- Carries a 38 mm cube action camera, 120 g, on a tilting mount of a quadcopter.
- Datum: tilt axis at y = 0, forward negative; x across, in mm.
- It rests on two brackets, 3.5 thick, centred at x = ±18, with M2 threads at y = -9 and -16.8. The brackets' seats take it from y = -20.7 to -4.9.
- Fixed uprights stand beyond x = ±9.75, behind y = -4.3 and ahead of y = -21.8; it swings past them.
- A rubber pad, 18.5 x 26, lies on it from y = -26 to 0. The camera's underside is 2 above this part, also over the bracket screws.
- A 10 mm strap runs beneath it and up round the camera's sides, clear of the lens.
- The camera pulls with 7.2 N.
- 1,000 a year, from cheap sheet; no conductive dust.

The uprights dictate a cross. The seat, 18.5 mm wide, passes between them with 0.5 mm a side; the wings, 41.1 mm across, reach the brackets only where the uprights leave room.

The camera is wider than the screw spacing and lies just 2 mm above, so the four screw heads are countersunk flush. That, and the load, suit 2 mm phenolic laminate, which is cheap to rout and free of conductive dust.

Two lengthwise slots, 2.6 x 12 mm at x = ±12, take the 10 mm strap round the camera's sides. They are also the weakest place: 4.6 mm of the wing's 16.6 remains there. With 3.6 N at 6 mm from the bracket, that is 22 / 3.1 = 7 MPa, so the 2.3 mm webs at the slots' ends are enough. A 10 x 4 mm window sits in the middle.

CAD program (build123d, mm):

```python
"""Mount plate. Carries the action camera. Its strap runs under the plate from slot to slot and round the camera's sides, clear of the lens."""

from build123d import *

PLATE_T = 2
M2_CLEAR = 2.2
CAMERA_W = 28.5
BRACKET_T = 3.5
SIDE_OUT = CAMERA_W / 2 + PLATE_T
BRACKET_OUT = SIDE_OUT + BRACKET_T
MOUNT_FROM, MOUNT_TO, MOUNT_LIP, MOUNT_BOLTS, MOUNT_WINDOW, M2_SINK = -20.2, -5.6, 0.8, (-16.8, -9), (10, 4), 4.5
MOUNT_MID = (MOUNT_FROM + MOUNT_TO) / 2
SEAT_W = 18.5
SEAT_L = 26
STRAP_SLOT, STRAP_X, STRAP_WEB = (2.6, 12), 12, 2.3  # for a 10 mm strap


def pair(p):
    return [(-p[0], p[1]), (p[0], p[1])]


def both_sides(half):
    return half + [(-x, y, r) for x, y, r in reversed(half)]


def outline(corners):
    """A face through corners (x, y, radius)."""
    if sum(a[0] * b[1] - a[1] * b[0] for a, b in zip(corners, corners[1:] + corners[:1])) < 0:
        corners = corners[::-1]
    with BuildSketch() as face:
        Polygon(*[c[:2] for c in corners], align=None)
        for x, y, r in corners:
            if r:
                fillet(face.vertices().sort_by_distance((x, y, 0))[0], r)
    return face.sketch


MOUNT_SCREWS = [p for y in MOUNT_BOLTS for p in pair((BRACKET_OUT - BRACKET_T / 2, y))]

seat, end, wide = SEAT_W / 2, BRACKET_OUT + MOUNT_LIP, STRAP_SLOT[1] / 2 + STRAP_WEB
half = [(seat, -SEAT_L, 1.5), (seat, MOUNT_MID - wide, 1.1), (CAMERA_W / 2, MOUNT_MID - wide, 2), (SIDE_OUT, MOUNT_FROM, 2), (end, MOUNT_FROM, 1.5),
        (end, MOUNT_TO, 1.5), (SIDE_OUT, MOUNT_TO, 2), (CAMERA_W / 2, MOUNT_MID + wide, 2), (seat, MOUNT_MID + wide, 1.1), (seat, 0, 1.5)]
with BuildPart() as plate:
    with BuildSketch():
        add(outline(both_sides(half)))
        with Locations((0, MOUNT_MID)):
            SlotOverall(*MOUNT_WINDOW, mode=Mode.SUBTRACT)
        with Locations(*pair((STRAP_X, MOUNT_MID))):
            RectangleRounded(*STRAP_SLOT, 1.1, mode=Mode.SUBTRACT)
    extrude(amount=PLATE_T)
    with Locations(*[(*p, PLATE_T) for p in MOUNT_SCREWS]):
        CounterSinkHole(M2_CLEAR / 2, M2_SINK / 2, counter_sink_angle=90)

result = plate.part
```
